A robot's swivel is stopped by a lever that swings 16° either way about an upright M20 screw. Please design the piece that the lever turns on.

Heights are from the cast boss under the lever. The lever is 20 mm thick, lies on the boss, and has a 30.6 mm hole. The boss is Ø60, with an M20 thread in its middle. The screw's head is Ø30 and must clamp hard without clamping the lever, which has to stay on the boss. When the arm runs into its stop, the lever pushes sideways with up to 9 kN. It works in dust, ungreased. 300 a year.

The screw has to be tight and the lever loose, so the collar takes the clamping force past the lever. It is a flanged sleeve, turned from C45 bar in one piece.

The barrel is Ø30 and 21.2 mm high. Against the lever's 20 mm and its 30.6 mm hole, that leaves 1.2 mm of play in height and 0.6 across, enough for paint and grit. Above it a Ø44 flange, 2.8 mm thick, laps the hole by almost 7 mm all round and keeps the lever down. The Ø30 screw head bears on this flange. The bore is 21 mm, for the M20 screw.

At 9 kN the lever presses on the barrel with 9,000 / (30 × 20) = 15 MPa, which is little for this steel. The outer edges of both end faces have 0.5 mm chamfers.

The part in build123d (millimetres):

```python
"""Stop collar."""

import math
from typing import NamedTuple
from build123d import *

LEFT = (0, 1, 0)
FORE = (1, 0, 0)
PITCH = {3: 0.5, 4: 0.7, 5: 0.8, 6: 1, 8: 1.25, 10: 1.5, 12: 1.75, 16: 2, 20: 2.5}
DRILL_POINT = 140
TAP_RUNOUT = 3  # pitches drilled past a blind thread
REAM_RUNOUT, REAM_STOCK = 2, 0.2


class Holes(NamedTuple):
    """Like holes with their mouths at the points. seat: diameter and height of a counterbore or spot face over the mouth; fine: a fine thread's pitch; lead: the chamfer at the mouth."""
    at: list
    out: tuple
    d: float
    depth: float
    kind: str = "drill"
    blind: bool = False
    seat: tuple = None
    fine: float = None
    lead: float = 0

    @property
    def pitch(self):
        return self.fine or PITCH[self.d]


class Bore(NamedTuple):
    """A round cut, depth under and rise over the point. core: the diameter that is open before; lead: the chamfer at its mouth."""
    at: tuple
    out: tuple
    d: float
    depth: float
    core: float = 0
    rise: float = 0
    lead: float = 0


class Spigot(NamedTuple):
    """A round pilot with its end at the point, cut out of a boss of diameter raw."""
    at: tuple
    out: tuple
    d: float
    depth: float
    raw: float
    lead: float = 1


class Flat(NamedTuple):
    """A faced rectangle about the point, open on all sides, with rise of stock on it."""
    at: tuple
    out: tuple
    length: float
    width: float
    rise: float


def facing(at, out, turn=0):
    """The plane through a point whose z is out; its x is the frame's x, or its y where out lies along x."""
    x = Vector(LEFT if abs(out[0]) > 0.99 else FORE)
    x = (x - Vector(out) * x.dot(Vector(out))).rotate(Axis((0, 0, 0), out), turn)
    return Plane(origin=at, x_dir=x, z_dir=out)


STOP_COLLAR = [(10.5, 0), (15, 0, -0.5), (15, 21.2), (22, 21.2), (22, 24, -0.5), (10.5, 24)]


def trace(points):
    """An outline as (start, end, centre, turn): a line, or an arc that turns left (1) or right (-1)."""
    bends = []
    for k, point in enumerate(points):
        before, here, after = (complex(*p[:2]) for p in (points[k - 1], point, points[(k + 1) % len(points)]))
        size = point[2] if len(point) > 2 else 0
        coming, going = (here - before) / abs(here - before), (after - here) / abs(after - here)
        angle = math.atan2((going / coming).imag, (going / coming).real)
        back = size * math.tan(abs(angle) / 2) if size > 0 else -size
        side = math.copysign(1, angle) if size > 0 else 0
        bends.append((here - coming * back, here + going * back, here - coming * back + coming * 1j * side * size, side))
    steps = []
    for bend, following in zip(bends, bends[1:] + bends[:1]):
        steps += [bend, (bend[1], following[0], 0j, 0)]
    return [(*((p.real, p.imag) for p in step[:3]), step[3]) for step in steps if abs(step[1] - step[0]) > 1e-6]


def outline(points, plane=Plane.XY):
    """The sketch of an outline on a plane."""
    edges = []
    for start, end, centre, side in trace(points):
        a, b, c = Vector(start), Vector(end), Vector(centre)
        edges.append(Edge.make_three_point_arc(a, c + ((a + b) / 2 - c).normalized() * (a - c).length, b) if side else Edge.make_line(a, b))
    return plane * Face(Wire(edges))


def turned(profile, plane=Plane.XY, mode=Mode.ADD):
    """A profile revolved about the plane's z."""
    revolve(outline(profile, Plane(plane.origin, plane.x_dir, -plane.y_dir)), Axis(plane.origin, plane.z_dir), mode=mode)


def ring(bore, outside, z0, z1, edge=0):
    """The profile of a ring or disc with chamfered edges."""
    inner = -edge if bore else 0
    return [(bore / 2, z0, inner), (outside / 2, z0, -edge), (outside / 2, z1, -edge), (bore / 2, z1, inner)]


def drill_size(holes):
    """The drill's diameter, and the depth to its shoulder."""
    if holes.kind == "tap":
        return holes.d - holes.pitch, holes.depth + holes.blind * TAP_RUNOUT * holes.pitch
    if holes.kind == "ream":
        return holes.d - REAM_STOCK, holes.depth + holes.blind * REAM_RUNOUT
    return holes.d, holes.depth


def point_length(d):
    return d / 2 / math.tan(math.radians(DRILL_POINT / 2))


def cut_profile(cut):
    """The room that a round cut leaves."""
    r = cut.d / 2
    if isinstance(cut, Spigot):
        return [(r, -cut.depth), (cut.raw / 2, -cut.depth), (cut.raw / 2, 0), (r - cut.lead, 0), (r, -cut.lead)]
    if isinstance(cut, Bore):
        mouth = [(r, -cut.lead), (r + cut.lead, 0)] if cut.lead else [(r, cut.rise)]
        return [(0, -cut.depth), (r, -cut.depth), *mouth, (0, mouth[-1][1])]
    d, depth = drill_size(cut)
    floor = [(0, -depth - point_length(d)), (d / 2, -depth)] if cut.blind else [(0, -depth), (r, -depth)]
    step = [(d / 2, -cut.depth), (r, -cut.depth)] if cut.blind and d < cut.d else []
    seat = [(cut.seat[0] / 2, 0), (cut.seat[0] / 2, cut.seat[1]), (0, cut.seat[1])] if cut.seat else [(0, 0)]
    return [*floor, *step, *[(r, -cut.lead)] * bool(cut.lead), (r + cut.lead, 0), *seat]


def machine(cuts):
    """Cuts flats, bores, pilots and holes."""
    for cut in cuts:
        if isinstance(cut, Flat):
            with Locations(facing(cut.at, cut.out)):
                Box(cut.length, cut.width, cut.rise, align=(Align.CENTER, Align.CENTER, Align.MIN), mode=Mode.SUBTRACT)
            continue
        room = Solid.revolve(outline(cut_profile(cut), Plane.XZ), 360, Axis.Z)
        with Locations(*[facing(at, cut.out) for at in (cut.at if isinstance(cut, Holes) else [cut.at])]):
            add(room, mode=Mode.SUBTRACT, clean=False)


def groove(d, z0, z1):
    turned(ring(d, d + 20, z0, z1), mode=Mode.SUBTRACT)


profile = STOP_COLLAR
cuts = ()
grooves = ()

with BuildPart() as piece:
    turned(profile)
    for sizes in grooves:
        groove(*sizes)
    machine(cuts)

result = piece.part
```
